Wanted: a holder for the front end of a bumper's guide rod and for two safety switches. Datum: centre of the rod's front end; x rearward, y outward, z up.

- Rod: 16 mm, M8 thread in its end. A sliding block, 45 × 60 mm, rests against the holder with 12 N.
- Fixed to a skirt whose inner face is at y 35.5, with M6 clearance holes at (x, z) 11, 111; 11, 90; 41, 111; 89, 93.
- A cam moves with the block: y −28.5 to −22.5, z ±30, at rest from x −40 to 70, sliding 100 back.
- The bumper's band moves with the block too and runs along its outer face: y 22.5 to 28.5, z ±69. A push on this flank works the front switch.
- Switch undersides at z −17; M4 screws at (x, y) −75 and −55, −12.5; and at 59 and 79, −59.
- It is pushed in from ahead, past a fixed post at x −25, y −23.7: 40 mm across above z 146, 16 mm across from z 119.
- Half of a 2 kg bumper hangs on the rod. 300 a year.

Rod, skirt and switches lie in three planes, and the loads are small. One blank of 3 mm S235, laser cut and folded twice, joins them without welding; it is powder coated.

The leg lies flat on the skirt and has four tapped M6 holes, so the screws go in from outside. The front web crosses to the rod, with a 9 mm hole for its M8 screw, and doubles as the stop for the sliding block.

Below, the web folds forward into the switch shelf. The second switch sits on the far side of the cam, so the shelf runs forward, crosses 5 mm ahead of the cam's front end, and returns as an arm 30 mm wide. The arm stays 7 mm inside the cam. Four M4 threads hold the switches.

The web's upper inner corner has a notch 18 mm wide and 39 high. It passes the post's wide part by 2.2 mm and its stem by 3 mm as the bracket slides in.

CAD program (FreeCAD, mm):

```python
"""Right bumper bracket.

The origin is on the floor under the machine's rear axle; the axes point as in the brief.
The brief's datum, the centre of the rod's front end, lies at (-421, 281.5, 101).
"""

import math

import FreeCAD as App
import Part
from FreeCAD import Vector

UP = Vector(0, 0, 1)
DOWN = Vector(0, 0, -1)
REAR = Vector(1, 0, 0)
RIGHT = Vector(0, 1, 0)
CLEAR = {3: 3.4, 4: 4.5, 5: 5.5, 6: 6.6, 8: 9, 10: 11, 12: 13.5}  # ISO 273 clearance holes
SHEET = 3  # folded pieces of the chassis, bent at a radius of one thickness
HALF_W = 320
BULKHEAD_X = -251
BUMPER_R = 310
BUMPER_T = 6
BUMPER_Z = 32
BUMPER_H = 138
BUMPER_TRAVEL, GUIDE_L, GUIDE_W, GUIDE_H = 100, 70, 45, 60  # its guides slide back to the front bulkhead; after that the band itself folds
BUMPER_END, BAND_Y = BULKHEAD_X - BUMPER_TRAVEL, BUMPER_R - BUMPER_T
GUIDE_X = BUMPER_END - GUIDE_L
GUIDE_SCREWS = ((-410, 212), (-410, 191), (-380, 212), (-332, 194))  # x and z on the skirt
ROD_Y = BAND_Y - GUIDE_W / 2
ROD_Z = BUMPER_Z + BUMPER_H / 2
BRACKET_YS = (216, 246, 262, 298)
BRACKET_ZS = (84, 180, 256)
BRACKET_END = -320
SWITCH, SWITCH_HOLES, SWITCH_TIP = (50, 30, 16), ((-8, -10), (-8, 10)), 26.5  # compact limit switch, from the face of its head
SWITCH_GAP = 0.5
CAM = (BUMPER_TRAVEL + 10, 6, GUIDE_H)
CAM_LIFT = 4
CAM_Y = BAND_Y - GUIDE_W
FLANK_SWITCH_AT, GUIDE_SWITCH_AT = (-486, BAND_Y - SWITCH_GAP - SWITCH_TIP), (BUMPER_END - 1, CAM_Y - CAM[1] + CAM_LIFT - SWITCH_TIP)
BRACKET_NOTCH = (18, 39)  # width and height; it lets the bracket pass the fixed post as the bumper slides in


def folded(start, corner, end, thickness):
    """The section of folded sheet whose middle runs through the points, square at the corner."""
    u = (start - corner).normalize()
    v = (end - corner).normalize()
    half = thickness / 2
    centre = corner + (u + v) * (1.5 * thickness)
    to_bend = (u + v) * (-1 / math.sqrt(2))
    r_in, r_out = thickness, 2 * thickness

    start_out, start_in = start - v * half, start + v * half
    end_out, end_in = end - u * half, end + u * half
    out_1, out_2 = centre - v * r_out, centre - u * r_out
    in_1, in_2 = centre - v * r_in, centre - u * r_in
    edges = [
        Part.LineSegment(start_out, out_1).toShape(),
        Part.Arc(out_1, centre + to_bend * r_out, out_2).toShape(),
        Part.LineSegment(out_2, end_out).toShape(),
        Part.LineSegment(end_out, end_in).toShape(),
        Part.LineSegment(end_in, in_2).toShape(),
        Part.Arc(in_2, centre + to_bend * r_in, in_1).toShape(),
        Part.LineSegment(in_1, start_in).toShape(),
        Part.LineSegment(start_in, start_out).toShape(),
    ]
    return Part.Face(Part.Wire(edges))


def drill(d, depth, place, way):
    """The tool for a hole from the place, along the way."""
    return Part.makeCylinder(d / 2, depth, place, way)


def bumper_bracket(side):
    """Hangs from the skirt, inside the band; it holds the rod's front end, the flank's switch and, on an arm that passes the cam, the guide's switch."""
    (arm_inner, arm_outer, inner, outer), (shelf_z, knee, top), seat = BRACKET_YS, BRACKET_ZS, SWITCH[1] + 10
    x, y, z = GUIDE_X - SHEET / 2, HALF_W - 1.5 * SHEET, shelf_z - SHEET / 2
    tip, tail = FLANK_SWITCH_AT[0] - seat / 2, GUIDE_SWITCH_AT[0] + seat / 2

    upper = folded(
        Vector(x, side * inner, knee), Vector(x, side * y, knee), Vector(BRACKET_END, side * y, knee), SHEET
    ).extrude(UP * (top - knee))
    lower = folded(
        Vector(x, side * inner, knee), Vector(x, side * inner, z), Vector(tip, side * inner, z), SHEET
    ).extrude(RIGHT * (side * (outer - inner)))

    corners = ((tip, inner), (tip, arm_inner), (tail, arm_inner), (tail, arm_outer), (tip + seat, arm_outer), (tip + seat, inner))
    points = [Vector(cx, side * cy, shelf_z) for cx, cy in corners]
    shelf = Part.Face(Part.makePolygon(points + points[:1])).extrude(DOWN * SHEET)

    holes = [drill(CLEAR[8], SHEET, Vector(GUIDE_X, side * ROD_Y, ROD_Z), REAR * -1)]
    for sx, sz in GUIDE_SCREWS:
        holes.append(drill(6, SHEET, Vector(sx, side * (HALF_W - SHEET), sz), RIGHT * -side))
    for sx, sy in (FLANK_SWITCH_AT, GUIDE_SWITCH_AT):
        for back, across in SWITCH_HOLES:
            holes.append(drill(4, SHEET, Vector(sx + across, side * (sy + back), shelf_z), DOWN))

    return upper.multiFuse([lower, shelf]).removeSplitter().cut(holes)


notch_w, notch_h = BRACKET_NOTCH
notch = Part.makeBox(SHEET, notch_w, notch_h, Vector(GUIDE_X - SHEET, BRACKET_YS[2], BRACKET_ZS[1] - notch_h))
# the notch ends at the knee
notch.translate(Vector(0, 0, BRACKET_ZS[2] - BRACKET_ZS[1]))

result = bumper_bracket(1).cut(notch).removeSplitter()
Part.show(result)
```
